A resolver sits in a pocket of 52 in the end shield of a track motor, and this lid shuts the pocket. The shield's face is flat and is the datum; the resolver and the shaft's end lie 2 mm below it. Three M6 threads, 13 deep, are ready in the shield on a 78 circle about the shaft's axis. The resolver's lead leaves through an M12 x 1.5 gland with a 6 mm shank, 21 from the axis. Five larger cable glands stand round the lid and leave a circle of 119 free.

There is no load beyond the pull of the lead. Damp, dusty air passes outside, and the joint gets flange sealant. The lid comes off when the resolver is set. We build 240 a year.

A flat disc does this job. I cut it by laser from 6 mm 6061-T6 and drill, countersink and tap it in a jig, then anodise it, since it sits in damp air.

The gland decides the thickness: 6 mm gives its M12 x 1.5 thread four turns and takes the whole 6 mm shank, so nothing reaches into the pocket towards the turning shaft. It also lets the M6 heads sink flush in countersinks 3.4 deep, with 2.6 left under them.

The diameter is 96. The countersinks reach out to 45.7 from the axis, which leaves 2.3 of rim, and the surrounding glands stay clear for a spanner. Inward, the heads end 6 mm short of the pocket's edge, so an unbroken ring of sealant lies between pocket and screws.

The part in FreeCAD (millimetres):

```python
"""Motor cover. Closes the resolver's pocket. Its outer face, with the countersinks, is at z = 0; the shield's face is at z = 6."""

import FreeCAD as App
import Part
from FreeCAD import Vector

COVER_X = 72
SHIELD_X = 78
COVER_D = 96
COVER_PCD = 78
RESOLVER_LEAD_R = 21
CLEAR = {3: 3.4, 4: 4.5, 5: 5.5, 6: 6.6, 8: 9, 10: 11, 12: 13.5, 16: 17.5}

thickness = SHIELD_X - COVER_X
cover = Part.makeCylinder(COVER_D / 2, thickness)

hole_r = CLEAR[6] / 2
sink_r = 1.12 * 6
holes = []
for i in range(3):
    pos = App.Rotation(Vector(0, 0, 1), 120 * i).multVec(Vector(COVER_PCD / 2, 0, 0))
    holes.append(Part.makeCylinder(hole_r, thickness + 1, pos))
    # 90 degree countersink: as deep as the radius shrinks
    holes.append(Part.makeCone(sink_r, hole_r, sink_r - hole_r, pos))

# M12 x 1.5 for the resolver's gland
holes.append(Part.makeCylinder(6, thickness + 2, Vector(-RESOLVER_LEAD_R, 0, -1)))

for hole in holes:
    cover = cover.cut(hole)

result = cover.removeSplitter()
Part.show(result)
```
